- A green status light must show from the kerb and from behind that a parcel vehicle is ready. This is the glowing cover over its lamp, on the right edge of the roof.
- Seat: a smooth plastic surface, straight along the vehicle. Across it, the surface curves with a 240 mm radius and falls outward at about 27 degrees.
- Datum: the surface point above the cable hole, which is 12 mm across.
- Lamp: a potted LED cylinder, 10.8 mm in diameter and 24 mm long, upright on the datum's axis. Its top is 17.5 mm above the datum. The cover holds it.
- Height limit: 35 mm above the datum. Length limit: 120 mm.
- Rain, sun, car-wash brushes.
- 300 a year.

The underside has to follow a curved, sloping seat, and the cover is hollow with a lamp socket inside. At 300 a year a mould for this would be hard to repay, so I print it from translucent PA12 powder and dye it green. Sun fades the dye and in time makes bare PA12 brittle, so the outside gets a clear UV-blocking lacquer.

The outside is a low wedge, about 102 mm long and 32 wide, which rises slightly toward the front. Its top corners are rounded to 8 and 10 mm, so brushes slide over. Walls of 2 mm let the light through and leave the inside open toward the seat.

The lower edge is cut to the roof's own curve, so it lies on the surface all round and can be bonded there without a gasket.

A 15 mm boss hangs from the top over the cable hole. Its 11 mm bore takes the lamp with 0.2 mm of play and ends 17.5 mm above the datum, which sets the lamp's height. A printed bore can come out 0.3 mm small, so each is reamed to 11 mm. Polyurethane adhesive round the lamp's side keeps it from sliding down.

Above the lamp, the bore goes on upward for 6 mm at 8 mm in diameter. In a boss that was solid there, light from the lamp's top would have to cross 8 mm of plastic instead of 2, and far less of it would get out. The narrower bore leaves about 2 mm of roof, and a shoulder 1.5 mm wide for the lamp to stop on.

CAD program (CadQuery, mm):

```python
"""Right status lens. x points forward, y left and z up, from the ground midway between the vehicle's axles; the datum lies at (600, -388, 1184.6)."""

import math
import cadquery as cq

WALL = 2
SIDE_Y, BAND_Y, BAND_RISE, BAND_R = 435, 300, 62, 240  # the white band that runs round the flank
CREASE_Z, CREASE_BLEND = 1148, 10
ROOF_Z = CREASE_Z + BAND_RISE
STATUS_X, STATUS_Y = 600, 388


def wedge(t):
    """The lamp's outline, so far inside its outer face; open at the bottom."""
    return (
        cq.Workplane("XZ", origin=(0, -STATUS_Y, 0))
        .polyline([
            (STATUS_X - 55 + t, CREASE_Z),
            (STATUS_X - 50 + t, ROOF_Z - 4 - t),
            (STATUS_X + 35 - t, ROOF_Z + 3 - t),
            (STATUS_X + 60 - t, CREASE_Z),
        ])
        .close()
        .extrude(16 - t, both=True)
        .edges("|Y").edges(">>Z[-2]").fillet(8 - t)
        .edges("|Y").edges(">Z").fillet(10 - t)
    )


def post(start, end, diameter):
    """An upright cylinder on the lamp's axis."""
    return cq.Workplane("XY", origin=(STATUS_X, -STATUS_Y, start)).circle(diameter / 2).extrude(end - start)


# The band's round top, which the lamp sits on
chord_y, chord_z = SIDE_Y - BAND_Y, CREASE_BLEND / 2 - BAND_RISE
chord = math.hypot(chord_y, chord_z)
reach = math.sqrt(BAND_R**2 - chord**2 / 4)
centre_y = BAND_Y + chord_y / 2 + reach * chord_z / chord
centre_z = ROOF_Z + chord_z / 2 - reach * chord_y / chord
band = (
    cq.Workplane("YZ", origin=(STATUS_X, -centre_y, centre_z))
    .circle(BAND_R)
    .extrude(100, both=True)
)

# A green wedge on the roof's edge
result = (
    wedge(0)
    .cut(wedge(WALL))
    .union(post(ROOF_Z - 20, ROOF_Z - 1, 15))
    .cut(band)
    .cut(post(CREASE_Z, ROOF_Z - 8, 11))
    .cut(post(CREASE_Z, ROOF_Z - WALL, 8))  # lets the light up to the roof, and leaves a shoulder that stops the lamp
)
```
